Each of four upright lifting screws in a robot stands on a pair of angular contact bearings, and this part holds them. Datum: the screw's axis and the top face of the aluminium base plate.

- **Base plate:** 12.7 mm thick, with a 60 mm bore and four M6 threads on a 73 mm circle. A steel plate below it has a 64 mm hole.
- **Bearings:** two, each 20 x 47 x 14, the upper one's top face 8 mm above the datum. A 32 mm nut clamps their inner rings from below.
- **Above:** a flat cap 6.35 mm thick closes the bearings and is held by M6 cap screws. Chain pins pass 23.6 mm above the datum.

The screw pushes down with up to 4.5 kN if the lift runs against its upper stop, and pulls up with as much at the lower one. In normal work the load is always downward. Indoors, dry. 800 a year.

This is a round part with one accurate bore, so it is turned from both ends in free-cutting steel and blackened.

The bore is 47 H7 and 28.3 deep for both bearings. They stand on a 4 mm floor with a 40 mm hole, which passes the 32 mm nut with 4 mm all round. At 4.5 kN the floor shears at only 4,500/(π x 47 x 4) = 8 MPa.

An 88 mm flange on the base plate's top passes the load straight into the plate, so the four screws are pulled only at the lower stop, with 4.5/4 = 1.1 kN each. It takes the 73 mm circle with 6.6 mm holes. Its rim stands 0.3 mm above the bearings, so the cap doesn't squeeze them. Cap and screw heads then end 20.7 mm above the base, 3 mm under the chain's pins.

The body below is 59.96 mm, a close fit in the plate's bore.

The part in build123d (millimetres):

```python
"""Bearing block. The upper bearing's top face lies at z = 0, so the base plate's top is at z = -8."""

import math
from build123d import *

ARM_T = 12.7
CLEAR = {3: 3.4, 4: 4.5, 5: 5.5, 6: 6.6, 8: 9, 10: 11}  # clearance holes, ISO 273 medium
LEAD_IN = 0.5
LIFT_BEARING = (20, 47, 14)  # 7204
BLOCK_D, BLOCK_FLANGE, BLOCK_FLANGE_T, BLOCK_CIRCLE, BLOCK_LIP, BLOCK_FLOOR = 60, 88, 8, 73, 40, 4
CAP_GAP = 0.3


def ring(circle, count, start=0):
    """Points on a bolt circle."""
    turns = [math.radians(start + 360 * k / count) for k in range(count)]
    return [(circle / 2 * math.cos(a), circle / 2 * math.sin(a)) for a in turns]


def outline(corners, plane=Plane.XY, radius=0):
    with BuildSketch(plane) as sketch:
        with BuildLine():
            Polyline(*corners, close=True)
        make_face()
        if radius:
            fillet(sketch.vertices(), radius)
    return sketch.sketch


def half_section(profile):
    """A turned piece's section from (diameter, z) points."""
    return outline([(d / 2, z) for d, z in profile], Plane.XZ)


def holes(points, d, plane=Plane.XY, depth=2 * ARM_T):
    """Round holes that reach depth to either side of the plane."""
    with Locations(*[plane.location * Pos(*p) for p in points]):
        Cylinder(d / 2, 2 * depth, mode=Mode.SUBTRACT)


BLOCK_DEPTH = 2 * LIFT_BEARING[2]
BLOCK_L = BLOCK_DEPTH + BLOCK_FLOOR
BLOCK_OUTSIDE = [(BLOCK_D - 2, -BLOCK_L), (BLOCK_D - 0.04, 1 - BLOCK_L), (BLOCK_D - 0.04, -BLOCK_FLANGE_T), (BLOCK_FLANGE, -BLOCK_FLANGE_T), (BLOCK_FLANGE, CAP_GAP)]
BLOCK_BORE = [(LIFT_BEARING[1] + 1, CAP_GAP), (LIFT_BEARING[1], CAP_GAP - LEAD_IN), (LIFT_BEARING[1], -BLOCK_DEPTH), (BLOCK_LIP, -BLOCK_DEPTH), (BLOCK_LIP, -BLOCK_L)]

with BuildPart() as housing:
    revolve(half_section(BLOCK_OUTSIDE + BLOCK_BORE), Axis.Z)
    holes(ring(BLOCK_CIRCLE, 4, 45), CLEAR[6], depth=BLOCK_FLANGE_T)

result = housing.part
```
